A small 3 V motor drives a toy gearbox through this gear. Distances are from the motor's front face. The shaft is 2 mm in diameter and 9.4 mm long, plain and round; the motor's nose takes up the first 1.7 mm.

The gear drives a 36-tooth acetal wheel, module 0.5, pressure angle 20 degrees, profile shift -0.4. The wheel's axis is 11.5 mm away and its teeth lie between 2.1 and 4.1 mm. The ratio must be 3.6 to 1.

It runs at about 11,000 rpm and sees 2 mN m when the motor stalls. It must not slip on the shaft, and it is pushed on without heat or glue. On one side a fixed tube of 5.1 mm inner radius surrounds it. Quantity: 60,000 a year.

A ratio of 3.6 against 36 teeth fixes ten teeth. At that count a standard 20 degree tooth is badly undercut at its root. A profile shift of +0.4 nearly removes this, and it balances the wheel's -0.4, so the centre distance stays at 11.5 mm.

Acetal runs quietly at 11,000 rpm with little grease, and a stall puts only 2/2.5 = 0.8 N on a tooth. Injection moulding forms teeth and bore in one shot.

A plain press bore in so small a moulding would depend on hundredths of a millimetre. Here the bore is 2.1 mm, and four round ribs in it, 1.8 mm across, are 0.2 mm tight on the shaft. They give way locally and leave the 1.0 mm wall under the teeth less strained. For this the crushed acetal needs room, and the bore leaves it 0.05 mm all round the shaft. A bore of 1.98 mm would itself be 0.02 mm tight between the ribs, and the crushed acetal would stretch the wall. A cone at one end starts the shaft. The length of 4.5 mm covers the wheel and gives the ribs grip.

The part in CadQuery (millimetres):

```python
"""Motor pinion. Four ribs in its bore grip the motor's shaft. z = 0 is the coned end, 2 mm in front of the motor's front face; z runs away from the motor."""

from math import acos, cos, degrees, pi, radians, sin, tan
import cadquery as cq

CRUSH = 0.2
RIB_D = 0.8
MODULE, PRESSURE, SHIFT, BACKLASH = 0.5, 20, 0.4, 0.04
Z_PINION = 10
MOTOR_PINION_L = 4.5
MOTOR_SHAFT_D = 2


def polar(radius, angle):
    return radius * cos(radians(angle)), radius * sin(radians(angle))


def teeth(count):
    """An involute gear outline, with a tooth on +x. Pinions are shifted out."""
    addendum = 0.95
    pitch = MODULE * count / 2
    base, tip, root = pitch * cos(radians(PRESSURE)), pitch + MODULE * (addendum + SHIFT), pitch - MODULE * (1.25 - SHIFT)
    thick = MODULE * (pi / 2 + 2 * SHIFT * tan(radians(PRESSURE))) - BACKLASH

    def half_angle(r):
        a, b = radians(PRESSURE), acos(base / r)
        return degrees(thick / (2 * pitch) + tan(a) - a - tan(b) + b)

    start = max(base, root)
    radii = start, start + 0.45 * (tip - start), tip
    step = 360 / count
    foot = 0.8 * (step / 2 - half_angle(start))
    outline = cq.Workplane("XY").moveTo(*polar(start, -half_angle(start)))
    for middle in (k * step for k in range(count)):
        up, down = ([polar(r, middle + s * half_angle(r)) for r in radii] for s in (-1, 1))
        outline = (
            outline.threePointArc(up[1], up[2])
            .lineTo(*down[2])
            .threePointArc(down[1], down[0])
            .lineTo(*polar(root, middle + step / 2 - foot))
            .lineTo(*polar(root, middle + step / 2 + foot))
        )
        if middle < 360 - 1.5 * step:
            outline = outline.lineTo(*polar(start, middle + step - half_angle(start)))
    return outline.close()


ribs = [polar((MOTOR_SHAFT_D - CRUSH + RIB_D) / 2, a) for a in range(45, 360, 90)]
bore = (
    cq.Workplane("XY")
    .circle((MOTOR_SHAFT_D + 0.1) / 2)  # clear of the shaft, with room for the crushed ribs
    .extrude(MOTOR_PINION_L)
    .cut(cq.Workplane("XY").pushPoints(ribs).circle(RIB_D / 2).extrude(MOTOR_PINION_L))
)
cone = cq.Workplane(obj=cq.Solid.makeCone(MOTOR_SHAFT_D / 2 + 0.2, MOTOR_SHAFT_D / 2 - 0.2, 0.7))
pinion = teeth(Z_PINION).extrude(MOTOR_PINION_L).cut(bore).cut(cone)

result = pinion
```
